One grease nipple has to serve four guide blocks and a ball nut on a moving carriage. Design the block that splits the flow.
- It sits on a flat deck, with M4 threads at x ±22, y −5.5 from its centre. A fixed cover passes 12 mm above the deck.
- Supply: a 4 mm line with an M6 fitting, arriving from +y at x 22.
- Outlets for M5 metering fittings: toward −y at x ±34.25, toward +y at x ±34.25 and x −25. The lines drop through the deck in line with these places, so they should leave square to x.
- Fitting threads are 4 mm long.
- Pressure comes from a hand grease gun, a few strokes at a time. The metering is in the fittings.
- 300 a year, at little cost.

Six connections in a row ask for one long hole with short ones into it. The manifold is a 92 mm length of drawn brass bar, 22 x 10 mm, sawn off and drilled in a jig. Its outside needs no milling, and the 10 mm height leaves 2 mm under the cover.

The 5 mm gallery runs lengthwise at mid-height. I drill it from both ends, so each drill goes only about 47 mm deep, and close the ends with M6 plugs. It lies 3 mm off the middle, toward +y, which makes room for the two M4 screws on the other side. They are countersunk to stay under the cover.

The ports are tapped 5.5 mm deep and drilled on into the gallery. Each stands at its line's own x, so the lines leave straight and turn down through the deck. Brass drills quickly and doesn't rust.

CAD program (build123d, mm):

```python
"""Grease manifold."""

from math import radians, tan
from typing import NamedTuple
from build123d import *

BLOCK_X = 78
BLOCK_L = 77.5
MANIFOLD_L = 92
MANIFOLD_W = 22
MANIFOLD_H = 10
MANIFOLD_SCREW = (22, -5.5)
GALLERY_Y, INLET_X = 3, 22
ELBOW_H = 5
BLOCK_PORT_X = BLOCK_X - BLOCK_L / 2
OUTLET_X = BLOCK_PORT_X - ELBOW_H
NUT_FLANGE_T = 10
BRACKET_L = 40
NUT_FACE_X = -BRACKET_L / 2 - NUT_FLANGE_T
PITCH = {2.5: 0.45, 3: 0.5, 4: 0.7, 5: 0.8, 6: 1, 8: 1.25, 10: 1.5}
CLEARANCE = {2.5: 2.9, 3: 3.4, 4: 4.5, 5: 5.5, 6: 6.6, 10: 11}
SUNK_HEAD = 2.24
DRILL_POINT = 140
X, Y, Z = Vector(1, 0, 0), Vector(0, 1, 0), Vector(0, 0, 1)


class Drilling(NamedTuple):
    """One kind of hole. Depths count from the face; core is the drill ahead of a tap or reamer, and mouth the diameter of the lead-in or countersink."""
    kind: str
    d: float
    depth: float
    core: float
    core_depth: float
    mouth: float
    through: bool
    head: float = 0
    head_depth: float = 0
    pitch: float = 0


class Pattern(NamedTuple):
    """Holes of one kind at points on a face that looks along way."""
    hole: Drilling
    way: Vector
    points: list


def tapped(m, depth, through=False, pitch=0):
    pitch = pitch or PITCH[m]
    return Drilling("tap", m, depth, round((m - pitch) * 20) / 20, depth + (0 if through else 2 * pitch), m + 0.6, through, pitch=pitch)


def countersunk(m, depth, d=0):
    return Drilling("drill", d or CLEARANCE[m], depth, d or CLEARANCE[m], depth, SUNK_HEAD * m, True)


class Turned(BasePartObject):
    """A body of revolution about z through (diameter, z) corners."""
    _applies_to = [BuildPart._tag]

    def __init__(self, *corners, mode=Mode.ADD):
        outline = Wire.make_polygon([(d / 2, 0, z) for d, z in dict.fromkeys(corners)])
        super().__init__(Solid.revolve(Face(outline), 360, Axis.Z), mode=mode)


def facing(way, points):
    return Locations(*[Plane(origin=p, z_dir=way) for p in points])


def drill(*patterns):
    """Cuts hole patterns in the piece that is being built."""
    for h, way, points in patterns:
        top = h.head or h.d
        corners = [(0, 0), (h.mouth, 0), (top, (top - h.mouth) / 2)]
        if h.head:
            corners += [(h.head, -h.head_depth), (h.d, -h.head_depth)]
        corners += [(h.d, -h.depth)]
        if h.through:
            corners += [(0, -h.depth)]
        else:
            corners += [(h.core, -h.depth), (h.core, -h.core_depth), (0, -h.core_depth - h.core / 2 / tan(radians(DRILL_POINT / 2)))]
        with facing(way, points):
            Turned(*corners, mode=Mode.SUBTRACT)


def outline(corners):
    """A face through (u, v) or (u, v, radius) corners."""
    with BuildSketch(mode=Mode.PRIVATE) as sketch:
        area = sum(a[0] * b[1] - a[1] * b[0] for a, b in zip(corners, corners[1:] + corners[:1]))
        Polygon(*[c[:2] for c in corners][::1 if area > 0 else -1], align=None)
        for u, v, *radius in corners:
            if radius and radius[0]:
                fillet(sketch.vertices().sort_by_distance((u, v, 0))[0], radius[0])
    return sketch.sketch


LOW = (Align.CENTER, Align.CENTER, Align.MIN)
NUT_PORT_X = NUT_FACE_X + NUT_FLANGE_T / 2
MANIFOLD_SCREWS = [(s * MANIFOLD_SCREW[0], MANIFOLD_SCREW[1]) for s in (-1, 1)]
GALLERY_Z = MANIFOLD_H / 2
MANIFOLD_HOLES = {
    "screws": Pattern(countersunk(4, MANIFOLD_H), Z, [(*p, MANIFOLD_H) for p in MANIFOLD_SCREWS]),
    "left plug": Pattern(tapped(6, 7)._replace(core_depth=MANIFOLD_L / 2 + 1), -X, [(-MANIFOLD_L / 2, GALLERY_Y, GALLERY_Z)]),
    "right plug": Pattern(tapped(6, 7)._replace(core_depth=MANIFOLD_L / 2 + 1), X, [(MANIFOLD_L / 2, GALLERY_Y, GALLERY_Z)]),
    "inlet": Pattern(tapped(6, 5.5)._replace(core_depth=MANIFOLD_W / 2 - GALLERY_Y), Y, [(INLET_X, MANIFOLD_W / 2, GALLERY_Z)]),
    "far ports": Pattern(tapped(5, 5.5)._replace(core_depth=MANIFOLD_W / 2 - GALLERY_Y), Y, [(x, MANIFOLD_W / 2, GALLERY_Z) for x in (-OUTLET_X, OUTLET_X, NUT_PORT_X)]),
    "near ports": Pattern(tapped(5, 5.5)._replace(core_depth=MANIFOLD_W / 2 + GALLERY_Y), -Y, [(x, -MANIFOLD_W / 2, GALLERY_Z) for x in (-OUTLET_X, OUTLET_X)]),
}

with BuildPart() as manifold:
    Box(MANIFOLD_L, MANIFOLD_W, MANIFOLD_H, align=LOW)
    drill(*MANIFOLD_HOLES.values())

result = manifold.part
```
